Two status LEDs sit flat on a circuit board and shine straight up, but people look at the card's end bracket. Bring each light to its own hole there.

Taking x from the bracket's outer face and z from the board, with everything on one line (y 0): the LEDs are at x 7.2 and 14 and need 1.3 mm of height. The bracket is 0.86 thick, with 3.7 holes at z 2.4 and 7.5, and it slides on from the front after your part is in place.

The board is 1.57 thick and has 1.5 holes at x 4 and 10.2. Up to 2.67 may stand out behind it. Metal cages leave 3 mm free on each side of the line.

Air around it can pass 60 °C. It must stay put for five years. We use 200,000 a year.

Clear polycarbonate carries the light and stands the heat, and one moulding can serve both lamps.

Two round rods, 3.1 mm in diameter, run back from the bracket. Each ends in a 45° face above its LED, which turns the light through the right angle. The upper rod has a vertical leg down to 1.3 mm above the board; the lower one is cut flat at that height. The ends stand 0.3 mm proud of the bracket and have 0.3 mm clearance all round, so the bracket slides over them.

Two 2 mm posts carry the rods, and the front one joins both. A little light may cross there; that needs a test. Below the posts, 1.4 mm pegs pass through the board and are hot-staked into heads 2.6 mm wide and 0.6 mm high, well inside the 2.67 mm allowed.

All rods, posts and pegs have their axes in one plane. The mould parts there, so the round sections release without added draft and the mirror faces can be polished. The rods' flat faces do need draft: square to the parting plane, the mirrors, the lens ends and the undersides above the LEDs would scuff as they leave the mould. So they have 1° each way from that plane, which takes only 0.03 mm off at the rods' sides and turns the light 1.4° aside at the mirrors. The posts' feet stay square, so that the part doesn't rock on the board; a scuff on these 0.3 mm steps does no harm. So do the pegs' ends, which melt into the heads.

The part in FreeCAD (millimetres):

```python
"""Light pipe."""

import FreeCAD as App
import Part
from FreeCAD import Vector

BOARD_T = 1.57
LENS_D = 3.1
LENS_PROUD = 0.3
LENS_ZS = (2.4, 7.5)
LED_XS, LED_ROOM, MIRROR_LAND = (7.2, 14), 1.3, 0.5
POST_XS = (4, 10.2)
POST_D = 2
PEG_D = 1.4
STAKE_D, STAKE_H = 2.6, 0.6                                       # heads, hot-staked behind the board
DRAFT = 0.0175                                 # slope of the rods' flat faces, 1 degree each way from the parting plane
staked = True


def beyond(x, z, turn):
    """What to cut away beyond a flat face with draft. Its ridge passes (x, z) in the parting plane; it faces up, then turns about y."""
    reach = 4 * LENS_D
    points = [(0, 0), (reach, -reach * DRAFT), (reach, reach), (-reach, reach), (-reach, -reach * DRAFT), (0, 0)]
    profile = Part.Face(Part.makePolygon([Vector(-reach, py, pz) for py, pz in points]))
    block = profile.extrude(Vector(2 * reach, 0, 0))
    block.rotate(Vector(0, 0, 0), Vector(0, 1, 0), turn)
    block.translate(Vector(x, 0, z))
    return block


low, high = LENS_ZS
pipe = []
for x, z in zip(LED_XS, LENS_ZS):
    # The rod starts too long at both ends, and the flat faces trim it
    arm = Part.makeCylinder(LENS_D / 2, x + 2 * LENS_D, Vector(-LENS_D, 0, z), Vector(1, 0, 0))
    if z == high:
        arm = arm.fuse(Part.makeCylinder(LENS_D / 2 - 0.1, high, Vector(x, 0, 0)))
    else:
        arm = arm.cut(beyond(x + low - LED_ROOM - MIRROR_LAND, z, 90))
    lens_end = beyond(-LENS_PROUD, z, -90)
    # 45 degree mirror above the LED
    mirror = beyond(x, z, 45)
    led_room = beyond(x, LED_ROOM, 180).common(beyond(x - LENS_D / 2, LED_ROOM, 90))
    pipe.append(arm.cut(lens_end).cut(mirror).cut(led_room))

down = Vector(0, 0, -1)
posts = [Part.makeCylinder(POST_D / 2, high, Vector(x, 0, 0)) for x in POST_XS]
pegs = [Part.makeCylinder(PEG_D / 2, BOARD_T, Vector(x, 0, 0), down) for x in POST_XS]
head = STAKE_D if staked else PEG_D
heads = [
    Part.makeCylinder(head / 2, STAKE_H * (STAKE_D / head) ** 2, Vector(x, 0, -BOARD_T), down)
    for x in POST_XS
]

result = pipe[0].multiFuse(pipe[1:] + posts + pegs + heads).removeSplitter()
Part.show(result)
```
